A belt pulley sits on the far end of a shaft that crosses a robot's gripper arm. This part carries the shaft's last bearing, just outside the pulley. Take the shaft's axis as datum.

- The bearing is 24 mm across, with a 1 mm flange on the outside and a ring 5 mm deep under it.
- The arm offers two M5 bolts, 45.3 mm to one side of the shaft, at 21.5 mm above it and 8.5 mm below it. Their sleeves end 21 mm out from the arm's face.
- The pulley, 11 mm wide, ends 17.5 mm out from that face.
- The belt pulls along the arm with up to about 500 N.
- The robot is used indoors and gets knocked about.

One piece a year. Every gram on the arm has to be lifted.

The belt pulls in the plane of the bearing, so a flat plate is stiff where it counts. It is laser cut from 3 mm 6061, and the seat is then bored on the mill, because a laser edge isn't true enough for a pressed bearing. The seat is 23.985 mm, a light press; the bearing's flange rests on the outer face.

The outline is a band drawn round three circles: 18 mm in radius at the bearing, which leaves 6 mm of wall, and 9 mm at each bolt. Nothing stands outside the load's path.

The pull acts 45.3 mm from the bolts, which are 30 mm apart, so they see a couple of 500 × 45.3 / 30 = 755 N, and half the pull besides. Together that is about 795 N a bolt, or 53 MPa on 3 mm of plate. On the sleeves' ends the plate stands clear of the pulley, with the bearing's ring between them.

CAD program (CadQuery, mm):

```python
"""Jack bracket. The origin is on the axis of the motor whose belt drives the shaft; the shaft's own axis is at JACK, (-41.3, -107.5).
y runs up the arm, and z = 0 is the face on the sleeves' ends, with z outward."""

import math
import cadquery as cq


def polar(radius, angle, centre=(0, 0)):
    return centre[0] + radius * math.cos(math.radians(angle)), centre[1] + radius * math.sin(math.radians(angle))


def heading(a, b):
    return math.degrees(math.atan2(b[1] - a[1], b[0] - a[0]))


def belt_radius(teeth):
    return teeth * BELT_PITCH / (2 * math.pi)


def belted(start, angle, belt_teeth, teeth_a, teeth_b):
    """The centre of the second pulley of a stock belt that runs from start at that angle."""
    step = belt_radius(teeth_a) - belt_radius(teeth_b)
    runs = BELT_PITCH * (belt_teeth - (teeth_a + teeth_b) / 2)
    return polar((runs + math.sqrt(runs ** 2 - 8 * step ** 2)) / 4, angle, start)


BOLT_HOLE = 5.2
GUSSET = 3
BEARING_D = 24  # flanged bearing for the hex shafts
PRESS = 0.015  # interference of a bearing in metal (N7)
SEAT = BEARING_D - PRESS
PINION = 12
BELT_PITCH = 5
JACK_LARGE = 54
JACK = belted((0, 0), -111, 81, PINION, JACK_LARGE)
JACK_BOLTS = [(4, -86), (4, -116)]


def wraps(circles):
    """Where a band meets and leaves each circle (centre, r), anticlockwise."""
    normals = [
        heading(a, b) - math.degrees(math.acos((ra - rb) / math.dist(a, b)))
        for (a, ra), (b, rb) in zip(circles, circles[1:] + circles[:1])
    ]
    return [(a, a + (b - a) % 360) for a, b in zip(normals[-1:] + normals[:-1], normals)]


def around(*circles):
    """The outline of a band round circles (centre, r)."""
    circles = list(circles)
    arcs = [
        [polar(r, t, centre) for t in (a, (a + b) / 2, b)]
        for (centre, r), (a, b) in zip(circles, wraps(circles))
    ]
    start, middle, end = arcs[0]
    outline = cq.Workplane("XY").moveTo(*start).threePointArc(middle, end)
    for start, middle, end in arcs[1:]:
        outline = outline.lineTo(*start).threePointArc(middle, end)
    return outline.close()


result = (
    around((JACK, 18), (JACK_BOLTS[1], 9), (JACK_BOLTS[0], 9))
    .pushPoints([JACK])
    .circle(SEAT / 2)
    .pushPoints(JACK_BOLTS)
    .circle(BOLT_HOLE / 2)
    .extrude(GUSSET)
)
```
